- Adjustable link on top of a prosthetic knee, for a 125 kg wearer. Datum: top face of the knee head, on the leg's axis.
- Head (aluminium): pocket 3 mm deep, 34.1 mm fore and aft × 39.1 mm across, corners 7 mm; four M5 threads at 20 × 25 mm.
- Above: a standard receiver. It seats on a dome of 24 mm radius whose centre lies 14.7 mm below datum, and grips an inverted pyramid, 17 mm across the top and 11.5 mm high from a root 6.8 mm above datum, with faces leaning 14°, by four set screws 8 mm above its root.
- The receiver's lower rim, 31.6 mm across, lies 4.1 mm above datum and tilts 5° each way.
- Load: up to 154 N m with 1,230 N, at every step.
- Rain and sweat. 1,000 a year.

The receiver fixes dome and faces; my task is the root and the hold on soft aluminium. The faces narrow downward, so the root is only 11.3 mm square. The dome can't hold a moment about its own centre. Friction aside, the set screws take the 154 N m: their axes pass 30.4 mm from that centre, so one side presses with 5.1 kN more than the other. They pass 9.6 mm from the middle of the root and bend it with 49 N m, or about 204 MPa, plus the pull of their clamping. A 2 mm radius and 420 stainless at 34 HRC are chosen against fatigue, which is to be tested.

A plate 34 × 39 mm fills the pocket, which takes shear and twist. It stands 1.5 mm proud, so the tilted receiver still clears it by about 1 mm. The four M5 screws are countersunk for the same reason. At 8 kN each, the plate's edge starts to lift at 32 kN × 34 mm / 6 = 181 N m, only about a sixth above the load; 32 kN × 17 mm = 544 N m would be needed to tip the whole plate over its other edge. The way to their heads cuts four scallops in the dome, on the diagonals, so the seat stays whole in front, behind and at the sides. Dome first on the lathe, then plate and faces are milled.

The part in build123d (millimetres):

```python
"""Knee pyramid."""

import math
from build123d import *

DOME_R, DOME_D, PYRAMID_W, PYRAMID_H, PYRAMID_D, PYRAMID_LEAN, PYRAMID_R = 24, 38, 17, 11.5, 21.5, 14, 3.9
DOME_DROP = math.sqrt(DOME_R ** 2 - DOME_D ** 2 / 4)  # the dome's centre lies so far under the datum, z = 0
PYRAMID_Z = math.sqrt(DOME_R ** 2 - PYRAMID_D ** 2 / 4) - DOME_DROP
ROOT_R = 2  # round the pyramid's neck
MOUNT_PITCH, MOUNT_R, MOUNT_PROUD = (20, 25), 7, 1.5
MOUNT_SUNK = 3
MOUNT_HOLE = 5.5
MOUNT_SINK = 11.2
MOUNT_SCREWS = [(i * MOUNT_PITCH[0] / 2, j * MOUNT_PITCH[1] / 2) for i in (1, -1) for j in (1, -1)]


def turned(*points):
    """The outline (r, z) revolved about z."""
    with BuildPart() as part:
        with BuildSketch(Plane.XZ):
            with BuildLine():
                Polyline(*points, close=True)
            make_face()
        revolve(axis=Axis.Z)
    return part.part


def bored(at, along, d, depth):
    return Solid.make_cylinder(d / 2, depth, Plane(at, z_dir=along))


def dome_z(r):
    return math.sqrt(DOME_R ** 2 - r ** 2) - DOME_DROP


def dome(r):
    """The dome from the radius r up to the pyramid's root."""
    with BuildPart() as part:
        with BuildSketch(Plane.XZ):
            with BuildLine():
                Polyline((PYRAMID_D / 2, PYRAMID_Z), (0, PYRAMID_Z), (0, dome_z(r)), (r, dome_z(r)))
                RadiusArc((r, dome_z(r)), (PYRAMID_D / 2, PYRAMID_Z), -DOME_R)
            make_face()
        revolve(axis=Axis.Z)
    return part.part


def frustum():
    """The four faces, on the flat of the dome."""
    with BuildPart() as part:
        with BuildSketch(Plane((0, 0, PYRAMID_Z + PYRAMID_H), (1, 0, 0), (0, 0, -1))):
            RectangleRounded(PYRAMID_W, PYRAMID_W, PYRAMID_R)
        extrude(amount=PYRAMID_H, taper=PYRAMID_LEAN)
        add(bored((0, 0, PYRAMID_Z), (0, 0, -1), PYRAMID_D - 0.5, 1))
        fillet([e for e in part.edges() if abs(e.center().Z - PYRAMID_Z) < 0.01 and e.length < PYRAMID_W], ROOT_R)
    return part.part


def mount_outline(grow=0.0):
    with BuildSketch() as outline:
        RectangleRounded(*(pitch + 2 * (MOUNT_R + grow) for pitch in MOUNT_PITCH), MOUNT_R + grow)
    return outline.sketch


def knee_pyramid_blank():
    r = math.ceil(math.hypot(*MOUNT_SCREWS[0]) + MOUNT_R) - 0.5
    with BuildPart() as blank:
        add(turned((0, -MOUNT_SUNK), (r, -MOUNT_SUNK), (r, MOUNT_PROUD), (0, MOUNT_PROUD)))
        add(dome(math.sqrt(DOME_R ** 2 - (DOME_DROP + MOUNT_PROUD) ** 2)))
        add(frustum())
    return blank.part


hole, sink = MOUNT_HOLE / 2, MOUNT_SINK / 2
with BuildPart() as pyramid:
    add(knee_pyramid_blank())
    extrude(mount_outline(), PYRAMID_Z + PYRAMID_H + 1, both=True, mode=Mode.INTERSECT)
    with Locations(*MOUNT_SCREWS):
        add(turned((0, -MOUNT_SUNK), (hole, -MOUNT_SUNK), (hole, MOUNT_PROUD - sink + hole), (sink, MOUNT_PROUD), (sink, PYRAMID_Z + 1), (0, PYRAMID_Z + 1)), mode=Mode.SUBTRACT)

result = pyramid.part
```
